Cover a toothed belt drive inside a machine, so that a fitter with the side door open can't reach the belt. 60 a year.

Datum: the motor's axis, y up, z outward from the back of the motor plate, mm. The plate is 12 thick and spans x ±86, y -154 to 72. It is screwed to a larger flat plate, whose face is therefore at z -12.

The driven pulley's axis is at y -213.8. The belt's outside runs at radius 63 round it and 32 round the motor's pulley, which has flanges 68 across. Pulleys and shaft ends reach z 45. Taking up the belt shifts the motor plate, guard and all, by up to 4 mm either way along y. A screw head on the larger plate reaches up to y -301.

Four pillars with M5 threads stand on the motor plate at x ±72, y -64 and 52, and end at z 50.

The guard is a folded tray, 182 wide and 371 high, that sits on the four pillars. Its inner face is at z 50, 5 mm beyond the shaft ends.

Flanges that stopped at the motor plate would leave the lower pulley open from the side, because the plate ends at y -154. I make them 62 mm deep. They pass the plate with 3 mm to spare and end 1.9 mm from the larger plate's face, too narrow for a finger.

The lower flange is 80 mm below the driven axis. That leaves 15 mm to the belt, still 11 mm with the take-up at its end, and keeps clear of the screw head.

Four 5.5 mm holes take the M5 screws. DC01 of 1.9 mm is stiff enough with a flange on every side. It is cut by laser, folded and coated yellow, as a guard should be.

The part in OpenSCAD (millimetres):

```openscad
// Belt guard.

$fn = 96;

eps = 0.01;

THIN = 1.9;
CLEAR_5 = 5.5;  // clearance hole for an M5 screw
SERVO_Y = 213.81;
MOTOR_PLATE_T = 12;

// from the servo's axis
BELT_GUARD_X = [-91, 91];
BELT_GUARD_Y = [-80 - SERVO_Y, 77];
BELT_GUARD_SCREWS = [for (x = [-72, 72], y = [-64, 52]) [x, y]];
BELT_GUARD_STANDOFF = 50;

RELIEF = 0.2;  // from a flange's end to the mitre at the corner

// Points on a quarter bend about (0, -2 * t), from the top round to the side.
function bend(r, t) =
    let (steps = $fn / 4)
    [for (i = [0 : steps]) [r * sin(90 * i / steps), r * cos(90 * i / steps) - 2 * t]];

function reversed(points) = [for (i = [len(points) - 1 : -1 : 0]) points[i]];

// A bend and its flange, outward along x from the edge of the flat.
module flange(length, t, depth) {
    rotate([90, 0, 0]) {
        linear_extrude(length, center = true)
            polygon(concat(
                [[-0.5, 0]],
                bend(2 * t, t),
                [[2 * t, -depth], [t, -depth]],
                reversed(bend(t, t)),
                [[-0.5, -t]]
            ));

        // below the bend, the flange reaches on towards its neighbours
        linear_extrude(length + 2 * (t - RELIEF), center = true)
            translate([t, -depth])
                square([t, depth - 2.5 * t]);
    }
}

// Sheet with its outer face on z = 0 and a flange folded down from each edge; the corners are relieved.
module pan(xs, ys, t, depth) {
    flat = [xs[1] - xs[0] - 4 * t, ys[1] - ys[0] - 4 * t];

    translate([(xs[0] + xs[1]) / 2, (ys[0] + ys[1]) / 2, 0]) {
        translate([0, 0, -t])
            linear_extrude(t)
                square(flat, center = true);

        for (k = [0 : 3])
            rotate([0, 0, 90 * k])
                translate([flat[k % 2] / 2, 0, 0])
                    flange(flat[(k + 1) % 2], t, depth);
    }
}

module bore(d, start, end, at) {
    for (p = at)
        translate([p[0], p[1], start - eps])
            cylinder(d = d, h = end - start + 2 * eps);
}

difference() {
    pan(BELT_GUARD_X, BELT_GUARD_Y, THIN, BELT_GUARD_STANDOFF + MOTOR_PLATE_T);
    bore(CLEAR_5, -THIN, 0, BELT_GUARD_SCREWS);
}
```
